- Rotating housing of a swing joint: it turns 25 degrees each way round a fixed hollow spindle, and carries a throwing head.
- Heights from its lower face. Bearings, 45 x 55 x 6 mm: at 0 to 6 and 27 to 33. Between them stands a fixed spacer of 51.6 mm diameter.
- Below: a toothed segment, held by four M3 screws on a 61 mm circle, which enter by 5 mm. It also covers the lower bearing's outer ring.
- Above, at 36: a cap with four more screws on the same circle, entering by 7.5 mm. Its rim, 54.8 mm in diameter, reaches down 2.9 mm.
- A magnet, 6 x 3 mm, faces rearward at height 18.
- A lid surrounds the upper end with a 69 mm hole.
- Load: 5 N m of tilting moment, 0.8 N m of drive.
- Required: 3,000 yearly.

The bearings sit close together, 27 mm between centres, so 5 N m load each with 185 N, and any error between their seats shows as wobble at the head. That decides for turned aluminium over a moulding: both 55 mm seats are cut in one chucking from thick tube.

Between the seats the bore steps in by 1.3 mm. This shoulder touches only the outer rings, and at 52.4 mm it clears the spacer. The upper seat runs on to the top face, so that the cap's rim enters it and keeps the bearing in.

Outside I take 67 mm, 1 mm clear of the lid all round. The wall of 6 mm then just holds the M3 threads in its middle, with 1.5 mm of metal on either side. They are 10 mm deep from each end.

The magnet has a drilled pocket, 3 mm deep at its edge, so that it lies flush and is glued in. The drill's point below it stays 2.5 mm short of the bore.

The model, in CadQuery:

```python
"""Sleeve. Its lower face lies at z = 801, and its rear is toward -x."""

import cadquery as cq

BEARING, SLEEVE_D, SLEEVE_Z, SLEEVE_SCREW_R, UPPER_BEARING_Z = (45, 55, 6), 67, (801, 837), 30.5, 828  # 6709
SLEEVE_SCREW_ANGLES = range(45, 360, 90)
SLEEVE_THREAD = 10
MAGNET_D = 6
MAGNET_T = 3
MAGNET_Z = 819


def sleeve_screws(z, depth):
    """Screw holes from height z, upward where depth is positive."""
    return (
        cq.Workplane("XY", origin=(0, 0, z))
        .polarArray(SLEEVE_SCREW_R, SLEEVE_SCREW_ANGLES[0], 360, len(SLEEVE_SCREW_ANGLES))
        .circle(3 / 2)
        .extrude(depth)
    )


(low, top), r, seat = SLEEVE_Z, SLEEVE_D / 2, BEARING[1] / 2

sleeve = (
    cq.Workplane("XZ")
    .polyline([
        (seat + 0.4, low),
        (r, low),
        (r, top),
        (seat + 0.4, top),
        (seat, top - 0.4),
        (seat, UPPER_BEARING_Z),
        (seat - 1.3, UPPER_BEARING_Z),
        (seat - 1.3, low + BEARING[2]),
        (seat, low + BEARING[2]),
        (seat, low + 0.4),
    ])
    .close()
    .revolve(360, (0, 0, 0), (0, 1, 0))
)

magnet_pocket = (
    cq.Workplane("XY", origin=(0, 0, MAGNET_Z))
    .polyline([
        (-r - 1, 0),
        (-r - 1, MAGNET_D / 2 + 0.05),
        (MAGNET_T - r, MAGNET_D / 2 + 0.05),
        (MAGNET_T + 0.3 * MAGNET_D - r, 0),
    ])
    .close()
    .revolve(360, (0, 0, 0), (1, 0, 0))
)

result = (
    sleeve
    .cut(sleeve_screws(low, SLEEVE_THREAD))
    .cut(sleeve_screws(top, -SLEEVE_THREAD))
    .cut(magnet_pocket)
)
```
